- The driven side of a walking robot's thigh. Two servos, at hip and knee, both turn against this bar.
- Datum: midway between the two joint axes, which are 65 mm apart. Heights are from the bar's inner face.
- At each axis, a 6 × 13 × 5 mm bearing on a 5.99 mm shaft lies from height 0 to 5. A coupling with a 12 mm bore starts at height 8 and grips with two opposite cone-point screws at height 12. Stall torque is 2.9 N m.
- A post joins this bar to a second one. It stands at mid-length, 8.8 mm below the line of the axes, with an M3 thread. Its end has a tongue 4.96 mm wide, 9 mm long and 2.7 mm high.
- The bars must not turn against each other under an estimated 5.8 N m.
- 30 a year, dry indoor use.

Both couplings need a spigot square to the bar and exactly in line with its bearing. Bar, seats and spigots are therefore milled as one piece of 6061.

The bar is 6 mm thick and 12 mm wide between two 20 mm eyes. A stalled servo bends it with 2.9 N m, which gives 2,900 / 144 = 20 MPa. Blends of 6 mm radius lead into the eyes.

Each eye has a 12.99 mm bearing seat on the inner face and an 11.96 mm hollow spigot outside. The spigot's countersunk cross hole takes the cone points.

A lobe below the bar reaches the post. One M3 screw clamped at about 2 kN would hold only some 1.2 N m by friction, so the post's tongue fits a 5 mm wide slot, 3 mm deep. The slot's flanks carry the twist, and the screw only holds the parts together.

The model, in CadQuery:

```python
"""Thigh drive bar."""

import cadquery as cq

CLEAR = {2: 2.4, 3: 3.4}
LEAD_IN = 0.3
PLATE_T = 6
BEARING_W = 5
SEAT_D = 12.99
DRIVE_Z = 18
RING_D, RING_H = 17, 1.5
SPIGOT_D, SPIGOT_H, SPIGOT_BORE = 11.96, 10, 6.5
RELIEF_D, RELIEF_H = 9, 0.5  # clears the inner ring
COUPLING_Z = 26
SPIGOT_SET = (4, SPIGOT_D, 3.8)
SET_HOLE = 1.5
THIGH_L = 65
EYE_D, BAR_W, BLEND_R = 20, 12, 6
SPACER_Y = -8.8
LOBE = (15, 11)
TONGUE_H = 3
TONGUE_SLOT = (11, 5, 1.7)


def cone_seats(body, x, z, d, mouth):
    """A cross hole along y through a round of diameter d, countersunk at both ends."""
    for side in (-1, 1):
        plane = cq.Plane(origin=(x, side * d / 2, z), xDir=(1, 0, 0), normal=(0, side, 0))
        body = (
            body.copyWorkplane(cq.Workplane(plane))
            .pushPoints([(0, 0)])
            .cskHole(SET_HOLE, mouth, 90, depth=d / 2)
        )
    return body


def drive_eye(body, x):
    """Bearing seat, ring and coupling spigot on a plate from z = 0 to PLATE_T."""
    top = (x, 0, PLATE_T)
    ring = cq.Workplane("XY", origin=top).circle(RING_D / 2).extrude(RING_H)
    spigot = (
        cq.Workplane("XY", origin=top)
        .circle(SPIGOT_D / 2)
        .extrude(SPIGOT_H)
        .faces(">Z")
        .edges()
        .chamfer(LEAD_IN)
    )
    bore = (
        cq.Workplane("XZ", origin=(x, 0, 0))
        .polyline(
            [
                (0, 0),
                (SEAT_D / 2 + LEAD_IN, 0),
                (SEAT_D / 2, LEAD_IN),
                (SEAT_D / 2, BEARING_W),
                (RELIEF_D / 2, BEARING_W),
                (RELIEF_D / 2, BEARING_W + RELIEF_H),
                (SPIGOT_BORE / 2, BEARING_W + RELIEF_H),
                (SPIGOT_BORE / 2, PLATE_T + SPIGOT_H),
                (0, PLATE_T + SPIGOT_H),
            ]
        )
        .close()
        .revolve(360, (0, 0), (0, 1))
    )
    body = body.union(ring).union(spigot).cut(bore)
    return cone_seats(body, x, COUPLING_Z + SPIGOT_SET[0] - DRIVE_Z, *SPIGOT_SET[1:])


def thigh_plate():
    """Both bars of the thigh, centred; the lobe keeps the spacer out of the shin's way."""
    eyes = cq.Workplane("XY").rarray(THIGH_L, 1, 2, 1).circle(EYE_D / 2).extrude(PLATE_T)
    lobe = cq.Workplane("XY").center(0, SPACER_Y).slot2D(*LOBE).extrude(PLATE_T)
    hole = cq.Workplane("XY").center(0, SPACER_Y).circle(CLEAR[3] / 2).extrude(PLATE_T)
    return (
        cq.Workplane("XY")
        .rect(THIGH_L, BAR_W)
        .extrude(PLATE_T)
        .union(eyes)
        .union(lobe)
        .edges("|Z")
        .filter(lambda e: abs(abs(e.Center().y) - BAR_W / 2) < 0.01)
        .fillet(BLEND_R)
        .cut(hole)
    )


def tongue_slot(z):
    """Takes the spacer's tongue, from z up."""
    length, width, radius = TONGUE_SLOT
    return (
        cq.Workplane("XY", origin=(0, SPACER_Y, z))
        .rect(length, width)
        .extrude(TONGUE_H)
        .edges("|Z")
        .fillet(radius)
    )


bar = thigh_plate()
for x in (-THIGH_L / 2, THIGH_L / 2):
    bar = drive_eye(bar, x)
bar = bar.cut(tongue_slot(0))

result = bar
```
